- Turns on a robot's base and carries its arm. 600 a year.
- Datum: the upright turning axis and the base's mounting face (z = 0); the arm reaches toward -x.
- Below: the turning reducer's case, pilot 380 mm, 24 M12 on 412, face at z = 269.
- Shoulder axis: level, at x = -250, z = 720. A lower arm and a crank swing on it within 161 mm of the middle plane, but for a stop block on the arm's far side, 285 mm along the arm, which reaches y = 251 with its screws.
- Each has a reducer, fitted from outside, and a motor plate. At y = 246: reducer 400 mm across, plate pilot 405, 14 M12 on 438. At y = -222: 325 across, pilot 330, 14 M12 on 364.
- Turning motor: shaft down, pilot 114.3, at x = 133, y = 100, z = 400. Its gears run in grease. A fixed guard tube of 90 mm stands on the turning axis, and a lip seal round it, 110 mm across and 12 deep, shuts the gear case from z = 366 up.
- Stops: 60 mm buffers on M10 studs catch the arm, three on a ledge in front and one behind, under the stop block. A 40 mm sleeve for the turning stop hangs below, at x = -275, y = 0.
- Loads: 17 kN m of tilt; shoulder torques to 12.9 and 11 kN m.

Two tall supports, a gear case and a reducer seat have to stay true to each other, so they are one casting. Ductile iron takes the reversing tension at the roots of the supports, and cores form the gear room, the bores and the room between the supports with its pockets.

The two cheeks stand 174 and 165 mm from the middle plane, clear of the swinging arm. Their bores of 405 and 330 mm are 5 mm larger than the reducers, which therefore go in from outside and can come out again with the turret in place.

The cheeks are 72 and 57 mm deep overall. Pockets from inside leave walls of about 18 mm, with ribs before and behind to carry sideways bending. A 24 mm fillet leads each cheek into the body, where the bending is greatest. The gear case is cast under the motor's seat, so one set-up from above finishes the motor's seat and the top of the gear case together.

Two places are shaped for the foundry. The gear case, 162 mm in radius, comes within 3 mm of the near cheek, and would leave a slot some 50 mm deep; sand so thin breaks or burns into the iron. The slot is therefore filled with iron up to z = 378, from x = -30, where the cheek's pocket opens, to 50, where the gap has grown to 11 mm.

Under the turning motor's pinion, a cored floor at z = 304 to 306 throughout would leave a shelf only 2 to 4 mm thick over the reducer's seat, which is bored to z = 302. It would carry nothing, and a core that lies 2 mm low would break it open and could drop flakes into the reducer. The core therefore goes down to z = 298 or just below there, and 4 mm past the 380 mm bore, so that no lip is left. On that side the bore's wall keeps at least 27 of its 33 mm. Farther out the floor stays at z = 306, over the tapped holes for the reducer's case.

CAD program (FreeCAD, mm):

```python
"""Turret."""

import math
import FreeCAD as App
import Part
from FreeCAD import Vector

X = Vector(1, 0, 0)
Y = Vector(0, 1, 0)
Z = Vector(0, 0, 1)

SHOULDER = (-250, 720)  # x and z, from the middle of the mounting face
DRAFT = 1.2
SLOPE = math.tan(math.radians(DRAFT))
STOCK = 4  # on cast faces that are machined
LEAD_IN = 0.6
ZERO_PIN = 10
PITCH = {4: 0.7, 5: 0.8, 6: 1, 8: 1.25, 10: 1.5, 12: 1.75, 16: 2, 20: 2.5, 25: 1.5, 50: 1.5}
TAP_DRILL = {4: 3.3, 5: 4.2, 6: 5, 8: 6.8, 10: 8.5, 12: 10.2, 16: 14, 20: 17.5, 25: 23.5}
DRILL_POINT = 0.3  # of the diameter, at 118 degrees
TOP = App.Placement()
BOTTOM = App.Placement(Vector(0, 0, 0), App.Rotation(X, 180))
NEAR = App.Placement(Vector(0, 0, 0), App.Rotation(X, 90))
FAR = App.Placement(Vector(0, 0, 0), App.Rotation(X, -90))
CENTRE = ((0, 0),)


def polar(r, angle, about=(0, 0)):
    return about[0] + r * math.cos(math.radians(angle)), about[1] + r * math.sin(math.radians(angle))


def ring_of(count, circle, start=0, about=(0, 0)):
    return [polar(circle / 2, start + 360 * k / count, about) for k in range(count)]


def through(side, origin):
    return App.Placement(Vector(*origin), side.Rotation)


def shift(x, y, z):
    return App.Placement(Vector(x, y, z), App.Rotation())


def offset(side, distance):
    """The side, moved along its normal."""
    return side * shift(0, 0, distance)


def placed(shape, placement):
    return shape.transformed(placement.toMatrix())


MAIN_MOTOR_PILOT = 114.3
MAIN_MOTOR_CIRCLE = 200


class ShoulderDrive:
    """A cheek, with the cycloidal reducer and the motor plate in it. Heights run outward from the arm's middle plane."""

    def __init__(self, side, cheek_r, cheek_in, cheek_out, flange_d, plate_circle, zero_angle):
        self.side = side
        self.cheek_r = cheek_r
        self.cheek_in = cheek_in
        self.cheek_out = cheek_out
        self.bore = flange_d + 5
        self.plate_screws = ring_of(14, plate_circle, 90)
        self.zero_hole = [polar(plate_circle / 2, zero_angle)]  # the mastering hole, between two of the plate's screws


SHOULDER_POINT = (SHOULDER[0], 0, SHOULDER[1])
ARM_DRIVE = ShoulderDrive(through(FAR, SHOULDER_POINT), 240, 174, 246, 400, 438, 257)
CRANK_DRIVE = ShoulderDrive(through(NEAR, SHOULDER_POINT), 208, 165, 222, 325, 364, 0)
WAIST_FACE = 269
WAIST_TOP = 300
WAIST_CASE_D = 380
WAIST_CASE_SCREWS = ring_of(24, 412, 7.5)
WAIST_MODULE, CENTRE_TEETH, WAIST_TEETH = 3, 88, 23
WAIST_MOTOR_ANGLE = 37
WAIST_MOTOR = polar(WAIST_MODULE * (CENTRE_TEETH + WAIST_TEETH) / 2, WAIST_MOTOR_ANGLE)
WAIST_MOTOR_FACE = 400
GUARD_D = 90
WAIST_SEAL = (GUARD_D, 110, 12)
WAIST_SEAL_SEAT = 366
WAIST_ZERO = (215, -140)
STOP_PIN = (-275, 0)
STOP_D = 40
STOP_SOCKET = 40
BUFFER_D, BUFFER_HEIGHT, BUFFER_STUD = 60, 20, (10, 14)
LEDGE, LEDGE_TILT, LEDGE_BUFFERS = (-348, 471), 14, [(0, y) for y in (-34, 28, 90)]
BUFFER_LEVER = 285  # along the lower arm, for its rear stop and for the crank's
STOP_BLOCK = 70
STOP_BLOCK_AHEAD = 95
ARM_AT_REAR_STOP = App.Placement(Vector(*SHOULDER_POINT), App.Rotation(Y, 57 - 90))  # seen from the turret
TRUNK_CLAMP = (28, 62)
BRACKET_T = 7.94
BRACKET_BEND = 12
BRACKET_X = -TRUNK_CLAMP[1] - BRACKET_T - BRACKET_BEND
BRACKET_SCREWS = [(-13, -20), (13, -20)]
GEAR_CASE_TOP = WAIST_SEAL_SEAT + WAIST_SEAL[2]
EARTH_BAR = (-142, 0)
EARTH_BAR_SCREWS = [(0, -36), (0, 36)]


# Each feature is the solid that it takes away, and the spots where it does so.


def facing(size, top, floor, at=CENTRE):
    """A flat at the height floor; size is a diameter, or (width, height, corner radius)."""
    if isinstance(size, tuple):
        width, height, r = size
        circles = oblong(-width / 2, width / 2, -height / 2, height / 2, r)
        if height == 2 * r:  # a slot, with one circle at each end
            circles = circles[:2]
        outline = belt(circles).translated(Vector(0, 0, floor))
        return Part.Face(outline).extrude(Vector(0, 0, top - floor)), at
    return Part.makeCylinder(size / 2, top - floor, Vector(0, 0, floor)), at


def recess(size, top, floor, at=CENTRE):
    """A pocket or a bore."""
    return facing(size, top, floor, at)


def seat(d, top, floor, at=CENTRE):
    """An H7 bore."""
    r = d / 2
    return turned([(0, top), (r + LEAD_IN, top), (r, top - LEAD_IN), (r, floor), (0, floor)]), at


def reamed(d, top, floor, at=CENTRE):
    """An H7 hole for a dowel or pin."""
    return turned([(0, top), (d / 2, top), (d / 2, floor), (0, floor - DRILL_POINT * d)]), at


def tapped(d, top, floor, at=CENTRE):
    """A metric thread down to floor; the drill goes three pitches further."""
    core = TAP_DRILL[d]
    drilled_to = floor - 3 * PITCH[d]
    end = [(core / 2, floor), (core / 2, drilled_to), (0, drilled_to - DRILL_POINT * core)]
    return turned([(0, top), (d / 2, top), (d / 2, floor), *end]), at


def polygon(points):
    """The face in the XZ plane with the corners points, [(x, z), ...]."""
    return Part.Face(Part.makePolygon([Vector(x, 0, z) for x, z in [*points, points[0]]]))


def turned(profile):
    """The solid of revolution about z whose half section is profile, [(r, z), ...]."""
    return polygon(profile).revolve(Vector(0, 0, 0), Z, 360)


def machine(part, sides):
    """Cuts the features of each (side, features) from the part."""
    tools = [placed(tool, side * shift(*spot, 0)) for side, cuts in sides for tool, at in cuts for spot in at]
    return part.cut(tools)


def belt(circles, inset=0):
    """The outline of a belt laid anticlockwise round circles (u, v, r); a negative r is a hollow, 0 a sharp corner."""
    circles = [(u, v, r - inset) for u, v, r in circles]
    pairs = list(zip(circles, circles[1:] + circles[:1]))
    normals = [math.degrees(math.atan2(b[1] - a[1], b[0] - a[0]) - math.asin((b[2] - a[2]) / math.dist(a[:2], b[:2]))) - 90 for a, b in pairs]
    edges = []
    for (a, b), arriving, leaving in zip(pairs, normals, normals[1:] + normals[:1]):
        start, end = polar(a[2], arriving, a), polar(b[2], arriving, b)
        edges.append(Part.LineSegment(Vector(*start, 0), Vector(*end, 0)).toShape())
        if b[2]:
            sweep = (leaving - arriving) % 360 - (360 if b[2] < 0 else 0)
            points = [Vector(*polar(b[2], arriving + sweep * k / 2, b), 0) for k in range(3)]
            edges.append(Part.Arc(*points).toShape())
    return Part.Wire(edges)


def slab(side, circles, height, edge=0):
    """A belt's outline drawn from the plane side to height, with draft, and rounded at its far edge."""
    far = belt(circles, SLOPE * abs(height)).translated(Vector(0, 0, height))
    solid = Part.makeLoft([belt(circles), far], True, True)
    if edge:
        end = max(solid.Faces, key=lambda face: face.CenterOfMass.z * height)
        solid = solid.makeFillet(edge, end.Edges)
    return placed(solid, side)


def slabs(side, circles, height, edge=0):
    """A slab to each side of a parting."""
    return slab(side, circles, height, edge).fuse(slab(side, circles, -height, edge))


def oblong(u0, u1, v0, v1, r):
    return [(u1 - r, v1 - r, r), (u0 + r, v1 - r, r), (u0 + r, v0 + r, r), (u1 - r, v0 + r, r)]


def barrel(axis, pull, profile, at=(0, 0, 0)):
    """A round body, [(r, height along axis), ...], that lies in the parting: its two ends are crowned for draft.

    The profile begins and ends with a cylinder.
    """
    (r0, low), (r1, high), reach = profile[0], profile[-1], max(r for r, _ in profile) + 1
    low, high = low - r0 * SLOPE, high + r1 * SLOPE
    body = turned([(0, low - 1), (r0, low - 1), *profile[1:-1], (r1, high + 1), (0, high + 1)])
    fall = reach * SLOPE
    crown = polygon([(0, low), (reach, low + fall), (reach, high - fall), (0, high), (-reach, high - fall), (-reach, low + fall)])
    crown = crown.translated(Vector(0, -reach, 0)).extrude(Vector(0, 2 * reach, 0))
    return placed(body.common(crown), App.Placement(Vector(*at), App.Rotation(pull, axis.cross(pull), axis, "ZXY")))


def drum(axis, pull, d, low, high, at=(0, 0, 0)):
    return barrel(axis, pull, [(d / 2, low), (d / 2, high)], at)


def boss(side, d, low, high):
    """A round boss or core print that stands along the pull; d is its size at the top."""
    return placed(turned([(0, low), (d / 2 + (high - low) * SLOPE, low), (d / 2, high), (0, high)]), side)


def buffer_seat(arm, y, z, drafted_from):
    """The cast face for a buffer that looks forward at the lower arm; its draft begins at the y drafted_from."""
    return arm * App.Placement(Vector(BUFFER_LEVER, y, z - (y - drafted_from) * SLOPE), App.Rotation(X, -DRAFT))


def buffer_holes(spots=CENTRE):
    return [tapped(BUFFER_STUD[0], 0, -BUFFER_STUD[1] - 3, spots)]


LEDGE_FACE = App.Placement(Vector(LEDGE[0], 0, LEDGE[1]), App.Rotation(Y, -LEDGE_TILT))
LEDGE_OUTLINE = [(*polar(u, LEDGE_TILT, polar(v, LEDGE_TILT + 90, LEDGE)), r) for u, v, r in ((-170, 26, 26), (31, -8, -8), (27, -26, -8))]
HORN_TOP = STOP_BLOCK_AHEAD - STOP_BLOCK / 2 - BUFFER_HEIGHT
HORN = [(200, HORN_TOP - 10, 10), (180, -130, 10), (BUFFER_LEVER + BUFFER_D / 2, HORN_TOP - 6, 6)]  # on the far cheek
HORN_FACE = buffer_seat(ARM_AT_REAR_STOP, ARM_DRIVE.cheek_in + BUFFER_D / 2 + 1, HORN_TOP, ARM_DRIVE.cheek_in)
TRANSPORT_PAD = (81, -348)  # from the shoulder; on each cheek, for a fork pocket's bracket
BELLY = [(60, 670, 492), (-224, 378, 88)]
NEAR_CHEEK = [(150, 312, 20), (150, 418, 20), (250, 720, -282), (*SHOULDER, CRANK_DRIVE.cheek_r + 5), *BELLY]
FAR_CHEEK = [(112, 312, 20), (112, 352, 20), (70, 452, -66), (*SHOULDER, ARM_DRIVE.cheek_r + 5), *BELLY]
BETWEEN_CHEEKS = [*LEDGE_OUTLINE, (-299, 418, 26), (-225, 345, 40), (300, 328, 26), (300, 990, 26), (-520, 990, 26)]
CHEEK_FILLET = 24  # onto the ledge and the front wall
NEAR_POCKET = [(-195, 365, 32), (-50, 365, 32), (-60, 530, 24), (-240, 478, 32)]
FAR_POCKET = [(-195, 365, 32), (-95, 365, 32), (-95, 504, 24), (*SHOULDER, -ARM_DRIVE.cheek_r), (-235, 446, 32)]
CHEEK_HOLE = (-135, 478)
CHEEK_PADS = offset(NEAR, CRANK_DRIVE.cheek_out - 8)  # on the near cheek
CHEEK_PAD_HOLES = [(-288, 468), (-262, 426)]
CHEEK_BUTTRESS, CHEEK_LUG = [(-30, 578, 8), (-14, 450, 10), (78, 448, 8)], [(-438, 624, 18), (-420, 588, 16)]
TRUNK_BRACKET_SCREWS = [(BRACKET_X + v, u) for u, v in BRACKET_SCREWS]
WAIST_NIPPLE, WAIST_VENT = (-100, -46), (-100, 46)


def cheek_pockets():
    cheeks = ((CRANK_DRIVE, NEAR_POCKET, 1), (ARM_DRIVE, FAR_POCKET, -1))
    return [slab(offset(NEAR, way * (drive.cheek_in - 1)), outline, way * (drive.cheek_out - drive.cheek_in - 20), 10) for drive, outline, way in cheeks]


def transport_pad(drive):
    return TRANSPORT_PAD[0], TRANSPORT_PAD[1] * drive.side.Rotation.multVec(Y).z


def turret_outside():
    part = slab(NEAR, NEAR_CHEEK, CRANK_DRIVE.cheek_out - 3, 12)
    part = part.fuse(slab(NEAR, FAR_CHEEK, 3 - ARM_DRIVE.cheek_out, 12))

    between = Part.Face(belt(BETWEEN_CHEEKS)).extrude(Vector(0, 0, ARM_DRIVE.cheek_in + CRANK_DRIVE.cheek_in))
    ends = [face for face in between.Faces if face.BoundBox.ZLength < 1]
    between = between.makeFillet(CHEEK_FILLET, [edge for face in ends for edge in face.Edges])
    part = part.cut(placed(between, offset(NEAR, -ARM_DRIVE.cheek_in)))
    for pocket in cheek_pockets():
        part = part.cut(pocket)

    for drive in (CRANK_DRIVE, ARM_DRIVE):
        part = part.fuse(boss(drive.side, 2 * drive.cheek_r - 10, drive.cheek_out - 20, drive.cheek_out + STOCK))
        u, v = transport_pad(drive)
        part = part.fuse(slab(offset(drive.side, drive.cheek_out - 20), oblong(u - 99, u + 99, v - 20, v + 20, 10), 23))
    part = part.fuse(slab(ARM_AT_REAR_STOP * offset(NEAR, -ARM_DRIVE.cheek_in), HORN, -BUFFER_D - 5, 3))
    part = part.fuse(slab(offset(NEAR, CRANK_DRIVE.cheek_in), CHEEK_LUG, 24, 6))
    part = part.fuse(slab(CHEEK_PADS, oblong(-310, -240, 402, 492, 12), 15, 6))
    for outline in (CHEEK_BUTTRESS, oblong(14, 52, 322, 420, 8), oblong(-142, -102, 432, 448, 6)):
        part = part.fuse(slab(CHEEK_PADS, outline, 11, 4))
    part = part.cut(slab(offset(CHEEK_PADS, 8), oblong(86, 142, 339, 390, 10), -30, 4))

    for body in (
        drum(Z, Y, 550, WAIST_FACE - STOCK, 308),
        slabs(NEAR, oblong(-385, -200, WAIST_FACE - 8, 288, 6), 120, 3),  # stop lug
        drum(Z, Y, STOP_D + 32, 280, WAIST_FACE + STOP_SOCKET + 34, (*STOP_PIN, 0)),
        drum(Z, Y, 324, 290, 378),  # gear case
        slab(offset(NEAR, CRANK_DRIVE.cheek_in - 15), oblong(-30, 50, 300, 378, 6), 20),  # fills the slot between it and the near cheek, too thin for sand
        drum(Z, Y, 236, 290, WAIST_MOTOR_FACE + STOCK, (*WAIST_MOTOR, 0)),
    ):
        part = part.fuse(body)
    return part


def turret_cores():
    case = WAIST_CASE_D / 2 - STOCK
    gear_room = barrel(Z, Y, [(case, 215), (case, WAIST_TOP - 2), (144, WAIST_TOP - 2), (144, 354), (136, 362), (49, 362), (49, 420)])
    pilot = MAIN_MOTOR_PILOT / 2 - STOCK
    gear_room = gear_room.fuse(barrel(Z, Y, [(86, WAIST_TOP - 2), (86, 362), (pilot, 382), (pilot, 440)], (*WAIST_MOTOR, 0)))
    ledge = WAIST_CASE_D / 2 + STOCK  # the pinion's room has a floor only outside this radius: no thin shelf is left over the reducer
    gear_room = gear_room.cut(turned([(ledge, 280), (260, 280), (260, 306), (ledge, 306)]))
    bores = [boss(d.side, d.bore - 3 * STOCK, d.cheek_in - 10, d.cheek_out + 30) for d in (CRANK_DRIVE, ARM_DRIVE)]
    holes = [boss(through(side, (CHEEK_HOLE[0], 0, CHEEK_HOLE[1])), 48, 150, 275) for side in (NEAR, FAR)]
    return [gear_room, *bores, *holes]


def cheek_cuts(drive):
    face, (u, v) = drive.cheek_out, transport_pad(drive)
    return drive.side, [
        facing(2 * drive.cheek_r, face + STOCK + 1, face),
        facing((230, 52, 26), face + STOCK + 1, face, [(u, v)]),
        seat(drive.bore, face, drive.cheek_in - 1),
        tapped(12, face, face - 28, drive.plate_screws + [(u + 50 * k - 75, v) for k in range(4)]),
        reamed(ZERO_PIN, face, drive.cheek_in - 2, drive.zero_hole),
    ]


TURRET_CUTS = [
    (BOTTOM, [
        facing((630, 590, 40), 15 - WAIST_FACE, -WAIST_FACE, [(-15, 0)]),
        seat(WAIST_CASE_D, -WAIST_FACE, -WAIST_TOP - 2),
        tapped(12, -WAIST_FACE, -WAIST_FACE - 23, WAIST_CASE_SCREWS),
        seat(STOP_D, -WAIST_FACE, -WAIST_FACE - STOP_SOCKET, [STOP_PIN]),
        tapped(12, -WAIST_FACE - STOP_SOCKET, -WAIST_FACE - STOP_SOCKET - 23, [STOP_PIN]),
        reamed(ZERO_PIN, -WAIST_FACE, -WAIST_FACE - 47, [(WAIST_ZERO[0], -WAIST_ZERO[1])]),
    ]),
    cheek_cuts(CRANK_DRIVE),
    cheek_cuts(ARM_DRIVE),
    (TOP, [
        recess(228, WAIST_MOTOR_FACE + 8, WAIST_MOTOR_FACE, [WAIST_MOTOR]),
        seat(MAIN_MOTOR_PILOT, WAIST_MOTOR_FACE, WAIST_MOTOR_FACE - 12, [WAIST_MOTOR]),
        recess(128, WAIST_MOTOR_FACE + 8, GEAR_CASE_TOP + 5),
        recess((200, 124, 61), GEAR_CASE_TOP + 5, GEAR_CASE_TOP, [(-38, 0)]),
        seat(WAIST_SEAL[1], GEAR_CASE_TOP, WAIST_SEAL_SEAT),
        tapped(12, WAIST_MOTOR_FACE, WAIST_MOTOR_FACE - 22, ring_of(4, MAIN_MOTOR_CIRCLE, 90, WAIST_MOTOR)),
        tapped(6, GEAR_CASE_TOP, GEAR_CASE_TOP - 19, [*TRUNK_BRACKET_SCREWS, WAIST_NIPPLE, WAIST_VENT]),
        recess((36, 100, 11), GEAR_CASE_TOP + 5, GEAR_CASE_TOP, [EARTH_BAR]),
        tapped(5, GEAR_CASE_TOP, GEAR_CASE_TOP - 10, [(EARTH_BAR[0] + u, EARTH_BAR[1] + v) for u, v in EARTH_BAR_SCREWS]),
    ]),
    (LEDGE_FACE, buffer_holes(LEDGE_BUFFERS)),
    (HORN_FACE, buffer_holes()),
    (CHEEK_PADS, [tapped(6, 15, 4, CHEEK_PAD_HOLES)]),
]

part = turret_outside().cut(turret_cores())
part = machine(part, TURRET_CUTS)

result = part.removeSplitter()
Part.show(result)
```
